We need the lower front plate of a hand shear's frame, 3,000 a year, for unheated workshops. Measure x from the heel end and z up from the bench. It stands on two 6 mm thick feet, 58 mm long, at the ends of a 390 mm base. It carries a blade 250 long, 40 high and 11.5 thick, from x 140 to 390, with its cutting edge at z 107 on its rear face and its top falling 1 mm toward the front. The blade has M10 threads at x 160, 230, 300 and 370, z 87. A spacer is welded behind the plate from x 0 to 116, with its top at z 106 and its front face 2.3 mm in front of the blade's cutting face. Cutting presses the blade down with 28 kN, as far out as x 260, and the sheet slides over the top.

The blade must be held against 28 kN, and screws in clearance holes would slip. So the blade stands on a ledge at z 67, and the screws only clamp it.

The plate is S355, 20 mm thick, laser cut to 390 × 100. A rebate 9.2 mm deep is milled into its rear. That matches the 11.5 mm blade less the 2.3 by which it stands out behind. The rebate is open at the top and nose, so a plain cutter can run out. Its one inner corner has a 10 mm radius and ends at x 134, clear of the blade's end at 140.

In front of the blade 10.8 mm of plate is left, with four 11 mm holes for M10 screws. At the start of the rebate the bending stress is 28,000 × 136/21,400 = 178 MPa, about half of yield.

The top lies at z 106, 1 mm below the cutting edge, and its front edge is chamfered 1.5 mm for the sliding sheet.

CAD program (FreeCAD, mm):

```python
"""Beam, drawn as seen from the front: x from the heel end, y up from the bench (the brief's z), z forward from the plate's rear face."""

import FreeCAD as App
import Part
from FreeCAD import Vector

FOOT_T = 6
BEAM_L, BEAM_H, BEAM_T, PLATE_CHAMFER = 390, 100, 20, 1.5
TABLE = FOOT_T + BEAM_H
BRIDGE_T = 15
BLADE_T, BLADE_GAP, SHIM_T = 11.5, 0.2, 1  # thickness of each blade, gap between the lower blade and the moving upper one, and the shim behind the upper one
LOWER_L = 250
LOWER_H = 40
LOWER_PROUD = 1
SCREW_HOLE = 11
SCREW_PITCH = 70
SCREW_DOWN = 19
SEAT_START, SEAT_R = 124, 10  # the ledge that carries the lower blade
BLADE_Y = BLADE_GAP + BLADE_T
ARM_FACE = BLADE_Y + SHIM_T
BEAM_Y = ARM_FACE - BRIDGE_T
SEAT_DEPTH = BLADE_T + BEAM_Y
LEDGE = TABLE + LOWER_PROUD - LOWER_H
SCREWS = [(BEAM_L - LOWER_L / 2 + k * SCREW_PITCH, TABLE - SCREW_DOWN) for k in (-1.5, -0.5, 0.5, 1.5)]

# seat of the lower blade
seat = Part.makeBox(BEAM_L, BEAM_H, SEAT_DEPTH, Vector(SEAT_START, LEDGE, 0))
upright = [e for e in seat.Edges if abs(e.tangentAt(e.FirstParameter).z) > 0.9]
seat = seat.makeFillet(SEAT_R, upright)

bores = [Part.makeCylinder(SCREW_HOLE / 2, BEAM_T, Vector(x, y, 0)) for x, y in SCREWS]

profile = Part.makePolygon([
    Vector(0, FOOT_T, 0),
    Vector(0, TABLE, 0),
    Vector(0, TABLE, BEAM_T - PLATE_CHAMFER),
    Vector(0, TABLE - PLATE_CHAMFER, BEAM_T),
    Vector(0, FOOT_T, BEAM_T),
    Vector(0, FOOT_T, 0),
])
beam = Part.Face(profile).extrude(Vector(BEAM_L, 0, 0))
beam = beam.cut(seat)
for bore in bores:
    beam = beam.cut(bore)

result = beam
Part.show(result)
```
